Eight tea compartments in a wooden box are formed by one long divider and three cross dividers. This is the long one, 20,000 a year.

It spans 302 mm between the end walls, whose upright grooves are 3.2 mm wide, 3 mm deep and open at the rim. It stands on a floor 65 mm below the rim, and must stay clear of the lid that shuts on the rim. The cross dividers are 3 mm thick and 64 mm high, and stand on the same floor at the middle and 76.25 mm to either side. They are pushed down from above after this part is in. Each has a 3.2 mm slot, open at the bottom, that runs 33.6 mm up to the tip of its round end. The only load is leaning envelopes.

The divider has to be thin, because its thickness comes off the compartments, and it loses half its height at each crossing. Solid wood this thin would split there along the grain. I use 3 mm plywood, whose crossed layers hold together.

The strip is 307 mm long, so it enters each end groove by 2.5 mm with 0.5 mm to spare. At 64 mm high it ends 1 mm below the rim, clear of the lid.

Three slots open upward at 0 and ±76.25 mm. They are 3.2 mm wide, to let a 3 mm sheet slide in. The router leaves a round end, so I run the slots 33.6 mm deep to the tip. Their straight sides then reach half the height, and the cross dividers come down onto the floor before the slots bottom out.

CAD program (OpenSCAD, mm):

```openscad
// Long divider.

$fn = 96;

WIDTH = 315;
BOARD = 6.5; // one planed thickness for walls, posts, sill and drawers
FIT = 0.2; // room for glue across grooves and slots
END_PLAY = 0.5; // at sawn ends that are hidden, so that the shoulders close first
GROOVE_DEPTH = 3;
CELL_DEPTH = 65;
PLY_T = 3; // plywood of dividers and drawer bottoms
DIVIDER_DROP = 1;
CELLS = 4; // in each of two rows
INNER_W = WIDTH - 2 * BOARD;
ENGAGE = GROOVE_DEPTH - END_PLAY; // how far tongues and panels enter their grooves
GROOVE_W = PLY_T + FIT;
CELL_PITCH = (INNER_W + PLY_T) / CELLS;
DIVIDER_XS = [for (i = [1 : CELLS - 1]) (i - CELLS / 2) * CELL_PITCH];
DIVIDER_H = CELL_DEPTH - DIVIDER_DROP;
SLOT_DEPTH = DIVIDER_H / 2 + GROOVE_W / 2; // to the tip of its round end
length = INNER_W + 2 * ENGAGE;
slot_xs = DIVIDER_XS;

// halving slots
module slots() {
    for (x = slot_xs)
        translate([x, 0])
            hull()
                for (side = [-1, 1])
                    translate([0, side * (SLOT_DEPTH - GROOVE_W / 2)])
                        circle(d = GROOVE_W);
}

module strip() {
    linear_extrude(PLY_T)
        difference() {
            translate([-length / 2, -DIVIDER_H])
                square([length, DIVIDER_H]);
            slots();
        }
}

strip();
```
